The root of a spraying drone's folding arm holds the arm's tube and turns in a fork on the frame. One design must serve arms that fold either way.

Datum: stop face and arm axis; x outwards, y towards the fold pin, z along it.
- Fold pin 8 mm at x 16, y 32, in bushes of 10 mm with flanges 15 × 1 mm. Fork ears begin at z ±17.2.
- Latch 14 mm wide on a 5 mm pin at x 20, y −31; its 12 mm spring presses at x 46, y −24.
- M6 safety plunger at x 33, y −34, always on the lower side.
- Carbon tube 40 × 36 mm, starting at x 33; its angle must be set.
- Rotor at x 588 lifts 265 N.
- Three cables and a hose (4 to 6 mm) pass through the middle.
- A 2 mm rubber ring seals the stop face, squeezed to 1.6 mm.
- Fertiliser mist. 12,000 a year.

Knuckle, latch lugs and tube sleeve in one piece, 12,000 times a year, call for a die casting. I use A380, bore the tube's seat, drill the rest in a jig and powder-coat it with the seat, the holes and the bushes' sunk faces masked. A coat of 0.08 mm would leave only 0.07 of the 0.15 mm that the seat has round the tube for epoxy, and the epoxy would grip paint instead of metal.

At the sleeve's mouth the moment is 265 × 0.495 = 131 N·m. The seat is 60 mm long, so the tube's wall sees a couple of about 3.3 kN over 40 mm. The sleeve is slit for 41 mm and closed by two M4 screws; a third screw through the tube's wall sets its angle.

Where bare aluminium touches carbon fibre in fertiliser mist, the carbon makes the aluminium corrode, and this sleeve holds the arm. Clamping alone won't do, nor will epoxy in a close fit: with 0.04 mm of play the screws would press metal onto carbon. So I bore the seat to 40.3 mm and bond the tube in with epoxy that holds 0.1 mm glass beads, which keep the two apart. The seat is roughened and degreased first. The epoxy covers the whole 60 mm and the tube's cut end, with a fillet at the mouth and along the slit to keep the mist out. The third screw still links carbon and metal, so it goes in wet too. All three are tightened before the epoxy sets. Tube and socket are then replaced as one.

The knuckle is 33.6 mm wide with bush seats sunk 0.8 mm, which leaves 0.2 mm between each flange and its ear. Two 4.5 mm cores thin the knuckle but leave three webs to carry the moment.

The cable way is 30.6 × 24.4 mm with rounded corners and a rebate for the ring. Both latch lugs are tapped for the plunger, so the piece works either way up.

The part in CadQuery (millimetres):

```python
"""Arm socket."""

import math
import cadquery as cq

DRAFT = 1
TUBE_D = 40
TUBE_FROM = 33
PIN_X = 16
PIN_Y = 32
EAR_R = 11
KNUCKLE_Z, BUSH_Z, BUSH_D = 16.8, 16, 10
KNUCKLE_CORES, KNUCKLE_CORE_D = [(13, 21), (23.5, 22)], 4.5  # cored by pins, so that three webs carry the arm's moment
WAY_Y = 15.3
WAY_Z = 12.2
WAY_R = 8
STOP_GAP = 0.3
STOP_RING_W = 2.5
STOP_RING_FITTED = 1.6
SLEEVE_R, SLEEVE_END, LUG_Z, LOCATE_X, LOCATE_Z = 23.5, 93, 10, 46, 24.2
LUG_SCREWS = [(67, 28.5), (83, 28.5)]
LATCH_X = 20
LATCH_Y = -31
DOWEL_D = 5
LATCH_W = 14
LATCH_LUG = 13
SPRING_X = 46
SPRING_Y = -24
SPRING_D = 12
SPRING_WIRE = 1.2
SAFETY_AT = (33, -34)
SIDES = (-1, 1)


def outline(points):
    """A closed sketch through corners (x, y) or (x, y, radius)."""
    corners = [p[:2] for p in points]
    sketch = cq.Sketch().polygon(corners + corners[:1])
    for p in points:
        if len(p) > 2 and p[2]:
            sketch = sketch.reset().vertices(cq.selectors.NearestToPointSelector((p[0], p[1], 0))).fillet(p[2])
    return sketch.reset()


def rect(x0, x1, y0, y1, r=0):
    return outline([(x0, y0, r), (x1, y0, r), (x1, y1, r), (x0, y1, r)])


def prism(sketch, length, draft=DRAFT, plane="XY", origin=(0, 0, 0)):
    """The sketch extruded from its plane; it narrows along its way."""
    return cq.Workplane(plane, origin=origin).placeSketch(sketch).extrude(length, taper=draft)


def rod(at, way, d, length, draft):
    """A round boss or core pin from a point; it narrows along its way."""
    end = d / 2 - length * math.tan(math.radians(draft))
    return cq.Workplane(obj=cq.Solid.makeCone(d / 2, end, length, cq.Vector(*at), cq.Vector(*way)))


def turned(profile):
    """The profile, corners (x, radius), revolved about x."""
    return cq.Workplane("XY").polyline(profile).close().revolve(360, (0, 0, 0), (1, 0, 0))


def cable_way(wider=0):
    return rect(-WAY_Y - wider, WAY_Y + wider, -WAY_Z - wider, WAY_Z + wider, WAY_R + wider)


def latch_gap(floor, end):
    return prism(rect(-45, floor, -LATCH_W / 2 - 0.7, LATCH_W / 2 + 0.7), end, 0.6, "YZ")


def cast_socket():
    """Knuckle, latch lugs and a slit sleeve for the tube. Turned over, it serves the arms that fold the other way."""
    root = outline([(-2, -20), (31, -20), (31, 14), (34.5, 14), (PIN_X + 8, PIN_Y + EAR_R, 7), (PIN_X - EAR_R, PIN_Y + EAR_R, 7), (PIN_X - EAR_R, 20, 2), (-2, 20)])
    latch_lug = outline([
        (LATCH_X - 6, -15),
        (LATCH_X - 6, LATCH_Y - 6, 5),
        (SAFETY_AT[0] + 6.3, SAFETY_AT[1] - 7.3, 6),
        (SAFETY_AT[0] + 6.3, -15),
    ])
    body = turned([
        (25, 0),
        (25, 16.5),
        (30, SLEEVE_R),
        (SLEEVE_END - 6, SLEEVE_R),
        (SLEEVE_END - 5, SLEEVE_R + 1),
        (SLEEVE_END, SLEEVE_R + 1),
        (SLEEVE_END, 0),
    ])
    for s in SIDES:
        body = (
            body.union(prism(root, s * KNUCKLE_Z))
            .union(prism(rect(60, 90, 19, 34, 4), s * LUG_Z))
            .union(prism(latch_lug, s * LATCH_LUG))
            .union(prism(rect(SPRING_X - 8, SPRING_X + 6.5, SPRING_Y, -21, 1), s * 6.5))
        )
    body = body.union(rod((SPRING_X, SPRING_Y + 1, 0), (0, -1, 0), SPRING_D - 2 * SPRING_WIRE - 0.4, 3.5, 8))
    body = body.union(rod((LOCATE_X, 0, SLEEVE_R - 2), (0, 0, 1), 8.4, LOCATE_Z - SLEEVE_R + 2, 3))

    # stop face
    body = body.cut(cq.Workplane("XY", origin=(-5, 0, 0)).box(5 + STOP_GAP, 60, 40, centered=(False, True, True)))

    # cable way, the stop ring's rebate and latch gap from the stop face; slit from the mouth
    body = (
        body.cut(prism(cable_way(), TUBE_FROM, DRAFT, "YZ"))
        .cut(prism(cable_way(STOP_RING_W + 0.15), STOP_RING_FITTED, DRAFT, "YZ"))
        .cut(latch_gap(-20.6, LATCH_X + 7))
        .cut(latch_gap(SPRING_Y + 0.2, SAFETY_AT[0] + 7))
        .cut(prism(rect(16, 40, -1.7, 1.7), 52 - SLEEVE_END, 0.6, "YZ", (SLEEVE_END, 0, 0)))
    )

    for s in SIDES:
        for x, y in KNUCKLE_CORES:
            body = body.cut(rod((x, y, s * KNUCKLE_Z), (0, 0, -s), KNUCKLE_CORE_D, KNUCKLE_Z, 1.5))
        body = body.cut(cq.Workplane("XY", origin=(PIN_X, PIN_Y, s * BUSH_Z)).circle(15.6 / 2).extrude(s * 2))
    return body


def drill(body, points, d, z0, z1):
    """Round holes along z, from z0 to z1."""
    return body.cut(cq.Workplane("XY", origin=(0, 0, z0)).pushPoints(points).circle(d / 2).extrude(z1 - z0))


SEAT_D = TUBE_D + 0.3  # room for epoxy with 0.1 mm glass beads, which keep the aluminium off the carbon

socket = cast_socket().cut(turned([
    (TUBE_FROM, 0),
    (TUBE_FROM, SEAT_D / 2),
    (SLEEVE_END - 0.5, SEAT_D / 2),
    (SLEEVE_END, SEAT_D / 2 + 0.5),
    (SLEEVE_END, 0),
]))

socket = drill(socket, [(PIN_X, PIN_Y)], BUSH_D - 0.02, -20, 20)
socket = drill(socket, [(LATCH_X, LATCH_Y)], DOWEL_D, -20, 20)
socket = drill(socket, [(LOCATE_X, 0)], 4, LOCATE_Z - 6, LOCATE_Z + 1)  # M4
socket = drill(socket, [SAFETY_AT], 6, -20, 20)  # M6
socket = drill(socket, LUG_SCREWS, 4.5, 0, LUG_Z + 1)  # clearance for M4
socket = drill(socket, LUG_SCREWS, 4, -LUG_Z - 1, 0)  # M4

result = socket
```
